- Lower half of a fibre-optic cassette, carrying all other pieces; 40,000 a year; −20 to +70 °C, V-0.
- Datum: foot of front face, centre; y rearward, z up. Room: 106 × 22, y to 130.
- Panel lips: z 2.25–16.25, faces 102.4 apart, windows y 33–41.3. Holds 100 N pull; hand release from behind.
- Six adapters, pitch 16.6: bodies 12.9 wide, z 6.05–15.35; flanges before, barbs behind a 2 mm wall; 50 N either way.
- Twelve 0.9 fibres with slack to store, bend radius over 15.
- Cable anchor, axis z 9.25: hexagon 11.11, flats upright, y 102–106; waist 8; journal 10.8, y 113.7–116; 100 N either way.
- Cover from z 16.5: six hooks 4.4 wide, z 16.7–18.2, above the adapters; side-wall keys 7 × 2.2 at y 15, 97; 2.2 screws from below at x ±8.5, y 61, 111, into bosses ending at z 9.

The base needs a flame-rated plastic that can also be a spring, so it is injection moulded in PC-ABS V0, with 2 mm walls and 1 degree of draft. The front wall is closed round six 13.2 × 9.6 cut-outs, so adapters stay put without the cover.

Each side wall is slotted to free an arm 31 long and 12.9 high. Its 1.5 catch ends square at y = 41, just inside the panel's window. Below the arm the slot ends in an R2 round, which avoids a sharp notch there. A 1.6 guard wall stops the squeezed arm before it reaches the fibres.

Fibres turn round a drum of radius 16.55 at its foot, so their centres bend at about 17. Four tabs hold them down, each over a floor window that lets the mould form its underside.

At the neck, a 1.6 thrust wall takes the anchor's pull and a 1.3 step its push. Screw heads sit in wells, inside the 22 mm. Three slides form the front and sides.

The part in FreeCAD (millimetres):

```python
"""Base."""

import FreeCAD as App
import Part
from FreeCAD import Vector
from math import atan2, copysign, cos, degrees, radians, sin, sqrt, tan

WIDTH, LENGTH = 106, 116
HEIGHT = 22
WALL, RIB, RIM, DRAFT, FINE_DRAFT, CORNER_R = 2, 1.3, 16.5, 1, 0.6, 0.5
AXIS = (WALL + RIM) / 2  # height of ports and cable
SIDE, RAIL_L = 51, 41
KNEE_X, KNEE_Y, KNEE_R, SHOULDER = 44, 56, 6, 40
NECK, NECK_R, END_R = 26.5, 22, 1.5
FIELD_X = 50
EDGE_R = 0.8
PORTS, PITCH = 6, 16.6
PORT_X = [(i - (PORTS - 1) / 2) * PITCH for i in range(PORTS)]
NOTCH_W = 5
PLAY, FIT, CLICK = 0.1, 0.15, 0.25  # small gaps, gap a side between mouldings, room for a catch to drop in
FINGER_RIBS = [(51, 48), (54, 49)]  # y, and x of the tip
LATCH_ROOT, LATCH_END, LATCH_SLOT, LATCH_TOP, LATCH_ANGLE = 24, 55, 1.2, RIM - 0.4, 7
LATCH_RELIEF_R = 2  # round end of the slot at the arm's root
CATCH_H, CATCH_RAMP = 1.5, 5  # the bent arm draws the catch in by 1.8
GUARD_Y, GUARD_L, GUARD_T, FLOOR_RIB_X, FLOOR_RIB_END = 50.5, 9.5, 1.6, 40.2, 49  # wall between the arm and the fibres, and the rib that runs on from it
TOE_Z = 18.2
TOE_H = 1.5
KEYS, KEY_L, KEY_H, KEY_FLANK = [(SIDE, 15), (NECK / 2, 97)], 7, 2.2, 15  # outer face of the wall, and y
DRUM_SCREW, NECK_SCREW = (8.5, 61), (8.5, 111)
SCREWS = [(s * x, y) for x, y in (DRUM_SCREW, NECK_SCREW) for s in (-1, 1)]
SCREW_D = 2.2
SCREW_Z = 7
WELL_D = 4.6
WELL_BOSS_D = 7.2
BOSS_Z = SCREW_Z + WALL
SEAT_RIB_Y, BUTTRESS_H = 14, 13
FIBRE_D, FIBRE_R = 0.9, 17  # fan-out tube, and its bend on the drum; the bend-insensitive OM4 fibre is rated for 15
DRUM_Y, DRUM_R, TAB_W, TAB_L, TAB_Z = 64.5, FIBRE_R - FIBRE_D / 2, 4, 7.5, 15
FAN_Y, GUIDE_X, GUIDE_R, GUIDE_ANGLE = 100, 23, 20, 40
SHELL_W = 12.9
SHELL_LOW = -3.2
SHELL_TOP = 6.1
SHELL_MID = (SHELL_LOW + SHELL_TOP) / 2
SEAT_Z = AXIS + SHELL_LOW - FIT
HEAD_AF, HEAD_L, HEAD_Y, SEAT_T = 11.112, 4, -10, 1.6  # HEAD_Y is the head's thrust face
WAIST_D = 8
JOURNAL_D = 10.8
JOURNAL_L = 2.3
ANCHOR_FRONT = HEAD_Y - HEAD_L
CRADLE_Y, THRUST_Y = LENGTH + ANCHOR_FRONT + 1, LENGTH + HEAD_Y + SEAT_T / 2
PUSH_Y = LENGTH - JOURNAL_L - CLICK  # face that the journal's shoulder meets when the cable is pushed in
UP = Vector(0, 0, 1)


def slope(angle):
    return tan(radians(angle))


def both_sides(half):
    return [*half, *[(-x, *rest) for x, *rest in reversed(half)]]


def mirrored(half):
    """A shape together with its mirror image across the middle of the part."""
    return Part.makeCompound([half, half.mirror(Vector(0, 0, 0), Vector(1, 0, 0))])


def prism(points, depth):
    return Part.Face(Part.makePolygon([*points, points[0]])).extrude(depth)


def turns(plan):
    """Directions of the sides before and after each corner of a plan, and the angle between them."""
    points = [Vector(x, y, 0) for x, y, _ in plan]
    sides = [(end - start).normalize() for start, end in zip(points, points[1:] + points[:1])]
    return [
        (before, after, atan2(before.cross(after).z, before.dot(after)))
        for before, after in zip(sides[-1:] + sides[:-1], sides)
    ]


def narrowed(plan, inset):
    """A plan with its sides moved in; round corners keep their centres."""
    corners = []
    for (x, y, radius), (before, after, turn) in zip(plan, turns(plan)):
        corner = Vector(x, y, 0) + (after - before) * (inset / sin(turn))
        corners.append((corner.x, corner.y, max(radius - copysign(inset, turn), 0)))
    return corners


def rounded(plan, z):
    """Start, middle, end and centre of the arc at each corner of a plan."""
    arcs = []
    for (x, y, radius), (before, after, turn) in zip(plan, turns(plan)):
        corner, inward = Vector(x, y, z), (after - before).normalize()
        reach, depth = radius * tan(abs(turn) / 2), radius / cos(turn / 2)
        arcs.append((corner - before * reach, corner + inward * (depth - radius), corner + after * reach, corner + inward * depth))
    return arcs


def cap(arcs):
    edges = []
    for (start, middle, end, _), following in zip(arcs, arcs[1:] + arcs[:1]):
        if not start.isEqual(end, 1e-6):
            edges.append(Part.Arc(start, middle, end).toShape())
        edges.append(Part.makeLine(end, following[0]))
    return Part.Face(Part.Wire(edges))


def outline(front=0, inset=0):
    """Plan of the funnel at its rim, as corners (x, y, radius)."""
    throat_y = KNEE_Y + (KNEE_X - NECK / 2) * slope(SHOULDER)
    plan = both_sides([
        (SIDE, front, 0),
        (SIDE, RAIL_L, 0),
        (KNEE_X, KNEE_Y, KNEE_R),
        (NECK / 2, throat_y, NECK_R),
        (NECK / 2, LENGTH, END_R),
    ])
    return narrowed(plan, inset)


def rails():
    """Plan of the guide rails, with their lead-in."""
    return both_sides([(SIDE, 0, 0), (WIDTH / 2, WIDTH / 2 - SIDE, 0), (WIDTH / 2, RAIL_L, 0)])


def drafted(plan, root, tip, draft=DRAFT):
    """A plan drawn from the height of its root to that of its tip, narrowing as it goes."""
    foot = rounded(plan, root)
    head = rounded(narrowed(plan, abs(tip - root) * slope(draft)), tip)
    faces = [cap(foot), cap(head)]
    for i, (start, _, end, centre) in enumerate(head):
        side = [foot[i - 1][2], foot[i][0], start, head[i - 1][2], foot[i - 1][2]]
        faces.append(Part.Face(Part.makePolygon(side)))
        if not start.isEqual(end, 1e-6):
            a, b = start - centre, end - centre
            faces += Part.makeLine(foot[i][0], start).revolve(centre, a.cross(b), degrees(a.getAngle(b))).Faces
    return Part.Solid(Part.Shell(faces))


def fillet_bottom(solid, radius):
    bottom = min(solid.Faces, key=lambda face: face.CenterOfMass.z)
    return solid.makeFillet(radius, bottom.Edges)


def rib(w, l, x, y, root, tip):
    plan = both_sides([(w / 2, -l / 2, 0), (w / 2, l / 2, 0)])
    return drafted(plan, root, tip, FINE_DRAFT).translated(Vector(x, y, 0))


def posts(places, d, root, tip):
    """Drafted bosses, or the pins that core their holes."""
    height = tip - root
    return Part.makeCompound([
        Part.makeCone(d / 2, d / 2 - height * slope(FINE_DRAFT), height, Vector(x, y, root)) for x, y in places
    ])


def guards():
    """A wall behind each finger tab, tied to the shoulder and parallel to the squeezed arm: it stops the arm, and holds the fibres off it."""
    slant, hinge = atan2(SIDE - KNEE_X, KNEE_Y - RAIL_L), Vector(SIDE - WALL / 2, LATCH_ROOT, 0)
    tab = App.Placement(Vector(SIDE - (GUARD_Y - RAIL_L) * tan(slant), GUARD_Y, 0), App.Rotation(UP, degrees(slant)))
    gap = WALL + (RIM - WALL) * slope(DRAFT) + FIT
    points = [(0, 0), (0, GUARD_L), (2 * gap, GUARD_L), (2 * gap, GUARD_L + GUARD_T), (-GUARD_T, GUARD_L + GUARD_T), (-GUARD_T, 0)]
    guard = drafted([(x, y, 0) for x, y in points], WALL, RIM, FINE_DRAFT)
    guard.Placement = tab * App.Placement(Vector(-gap, 0, 0), App.Rotation())
    guard = guard.rotated(hinge, UP, LATCH_ANGLE).common(drafted(outline(inset=WALL / 2), RIM, 0))
    floor_rib = rib(RIB, FLOOR_RIB_END - SEAT_RIB_Y, FLOOR_RIB_X, (FLOOR_RIB_END + SEAT_RIB_Y) / 2, WALL, SEAT_Z)
    return mirrored(guard.fuse(floor_rib))


def keys(play=0):
    """Teeth under the cover's edge; with play, their notches in the base's walls."""
    half, low = KEY_L / 2 + play, RIM - KEY_H - play
    foot = half - (RIM - low) * slope(KEY_FLANK)
    depth = WALL / 2 - PLAY + 2 * play
    teeth = []
    for x, y in KEYS:
        points = [Vector(x - WALL / 2 - depth, y + v, z) for v, z in both_sides([(foot, low), (half, RIM)])]
        teeth.append(prism(points, Vector(2 * depth, 0, 0)))
    return mirrored(Part.makeCompound(teeth))


def tabs(l, w, radius, root, tip):
    """Four drafted blocks around the drum, centred at a radius."""
    tab = rib(l, w, radius, DRUM_Y, root, tip)
    return Part.makeCompound([tab.rotated(Vector(0, DRUM_Y, 0), UP, angle) for angle in (0, 90, 180, 270)])


def underside_holes():
    """Wells and holes for the screws, and a window under each of the drum's tabs."""
    return [
        posts(SCREWS, WELL_D, 0, SCREW_Z),
        posts(SCREWS, SCREW_D + CLICK, SCREW_Z, BOSS_Z),
        tabs(TAB_L + 0.8, TAB_W + 0.8, DRUM_R + TAB_L / 2, 0, TAB_Z),
    ]


def seat(w, y, length, head=False):
    """An open slot in which a round of the anchor lies, or its hexagon."""
    half = w / 2 + PLAY
    mouth = both_sides([(half, AXIS), (half + (RIM - AXIS) * slope(FINE_DRAFT), RIM)])
    mouth = Part.makePolygon([Vector(x, y, z) for x, z in mouth])
    left, right = Vector(-half, y, AXIS), Vector(half, y, AXIS)
    if head:
        flat = Vector(0, 0, -half * slope(30))
        bottom = Part.makePolygon([left, left + flat, Vector(0, y, AXIS - half / cos(radians(30))), right + flat, right])
    else:
        bottom = Part.Arc(left, Vector(0, y, AXIS - half), right).toShape()
    return Part.Face(Part.Wire([*mouth.Edges, *bottom.Edges])).extrude(Vector(0, length, 0))


def anchor_seats():
    return [seat(HEAD_AF, CRADLE_Y - RIB, 2 * RIB, head=True), seat(WAIST_D, THRUST_Y - RIB, -HEAD_Y), seat(JOURNAL_D, PUSH_Y, 2 * JOURNAL_L)]


def base_body():
    return drafted(outline(front=-WALL), RIM, 0)


def base_room():
    return fillet_bottom(drafted(outline(inset=WALL), RIM, WALL), CORNER_R)


def latch_slot():
    """Slot that frees each latch arm."""
    arm_low, slot_end = WALL + LATCH_SLOT, LATCH_END + LATCH_SLOT
    relief_y = LATCH_ROOT + sqrt(LATCH_RELIEF_R**2 - (LATCH_RELIEF_R - LATCH_SLOT) ** 2)
    points = [
        Vector(-WIDTH, y, z)
        for y, z in [
            (LATCH_ROOT, WALL),
            (slot_end, WALL),
            (slot_end, RIM),
            (LATCH_ROOT, RIM),
            (LATCH_ROOT, LATCH_TOP),
            (LATCH_END, LATCH_TOP),
            (LATCH_END, arm_low),
            (relief_y, arm_low),
        ]
    ]
    relief = Part.Arc(points[-1], Vector(-WIDTH, LATCH_ROOT - LATCH_RELIEF_R, WALL + LATCH_RELIEF_R), points[0]).toShape()
    return Part.Face(Part.Wire([*Part.makePolygon(points).Edges, relief])).extrude(Vector(2 * WIDTH, 0, 0))


def grips():
    """Catch between the rails, and finger ribs."""
    arm_low = WALL + LATCH_SLOT
    plans = [[(SIDE - 0.5, RAIL_L - CATCH_RAMP - 2), (SIDE + CATCH_H, RAIL_L - 1), (SIDE + CATCH_H, RAIL_L), (SIDE - 0.5, RAIL_L)]]
    for y, tip in FINGER_RIBS:
        root = SIDE - (SIDE - KNEE_X) * (y - RAIL_L) / (KNEE_Y - RAIL_L) - 1
        plans.append([(root, y - 0.9), (tip, y - 0.45), (tip, y + 0.45), (root, y + 0.9)])
    height = Vector(0, 0, LATCH_TOP - arm_low)
    return mirrored(Part.makeCompound([prism([Vector(x, y, arm_low) for x, y in plan], height) for plan in plans]))


def drum():
    height, bore_r = TAB_Z + RIB - WALL, DRUM_R - RIB - PLAY
    bore = Part.makeCone(bore_r, bore_r + height * slope(FINE_DRAFT), height, Vector(0, DRUM_Y, WALL))
    return posts([(0, DRUM_Y)], 2 * DRUM_R, WALL, WALL + height).cut(bore)


def guides():
    """Curved walls with round ends that lead the fibres to the drum."""
    height = TAB_Z + RIB - WALL
    inset = height * slope(FINE_DRAFT)
    inner_r = GUIDE_R - RIB
    centre = Vector(GUIDE_X, FAN_Y, WALL)
    section = [(GUIDE_R, 0), (GUIDE_R - inset, height), (inner_r + inset, height), (inner_r, 0), (GUIDE_R, 0)]
    section = Part.Face(Part.makePolygon([centre + Vector(-r, 0, z) for r, z in section]))
    wall = section.revolve(centre, UP, GUIDE_ANGLE)
    middle = centre - Vector(GUIDE_R - RIB / 2, 0, 0)
    start = Part.makeCone(RIB / 2, RIB / 2 - inset, height, middle, UP, 180)
    end = start.rotated(middle, UP, 180).rotated(centre, UP, GUIDE_ANGLE)
    return mirrored(wall.fuse(start).fuse(end))


def openings(w, h, z):
    """Blocks that cut a window through the front wall at each port."""
    return Part.makeCompound([
        Part.makeBox(w, 2 * WALL, h, Vector(x - w / 2, 0.5 - WALL, z - h / 2)) for x in PORT_X
    ])


def make_base():
    base = fillet_bottom(base_body(), EDGE_R)
    base = base.fuse(drafted(rails(), WALL, 0)).cut(base_room())
    # front wall, rising under the cover
    base = base.fuse(rib(2 * (FIELD_X - WALL - 2 * PLAY), 2 * WALL, 0, 0, RIM, HEIGHT - WALL))
    base = base.cut(Part.makeBox(2 * WIDTH, LENGTH, 4 * HEIGHT, Vector(-WIDTH, -LENGTH, -2 * HEIGHT)))
    # duplex LC adapter cut-outs, 13.2 x 9.6
    base = base.cut(openings(SHELL_W + 2 * FIT, SHELL_TOP - SHELL_LOW + 2 * FIT, AXIS + SHELL_MID))
    # windows for the cover's toes
    base = base.cut(openings(NOTCH_W, TOE_H + 2 * CLICK, TOE_Z - TOE_H / 2))
    base = base.cut(keys(FIT))  # notches for the cover's keys
    base = base.cut(latch_slot()).fuse(grips()).fuse(guards())
    # seat for the adapters, and a buttress behind each post of the front wall
    base = base.fuse(rib(2 * SIDE - WALL, RIB, 0, SEAT_RIB_Y, WALL, SEAT_Z))
    for x in PORT_X[1:]:
        base = base.fuse(rib(RIB, SEAT_RIB_Y - WALL / 2, x - PITCH / 2, (SEAT_RIB_Y + WALL / 2) / 2, WALL, BUTTRESS_H))
    # drum, tabs that hold the fibres down, and guides that lead them to it
    base = base.fuse(drum())
    base = base.fuse(tabs(TAB_L + RIB / 2, TAB_W, DRUM_R + TAB_L / 2 - RIB / 4, TAB_Z, TAB_Z + RIB))
    base = base.fuse(guides())
    # cradle and thrust wall for the anchor's head, a step for its journal, and bosses for the screws
    for y in (CRADLE_Y, THRUST_Y):
        base = base.fuse(rib(NECK - WALL, SEAT_T, 0, y, WALL, RIM))
    base = base.fuse(rib(2 * NECK_SCREW[0], 2 * RIB, 0, PUSH_Y, WALL, BOSS_Z))
    for x, y in SCREWS[2:]:
        base = base.fuse(rib(WELL_BOSS_D, WELL_BOSS_D + RIB, x, y, WALL, BOSS_Z))
    base = base.fuse(posts(SCREWS[:2], WELL_BOSS_D, WALL, BOSS_Z))
    for hole in [*anchor_seats(), *underside_holes()]:
        base = base.cut(hole)
    return base.removeSplitter()


result = make_base()
Part.show(result)
```
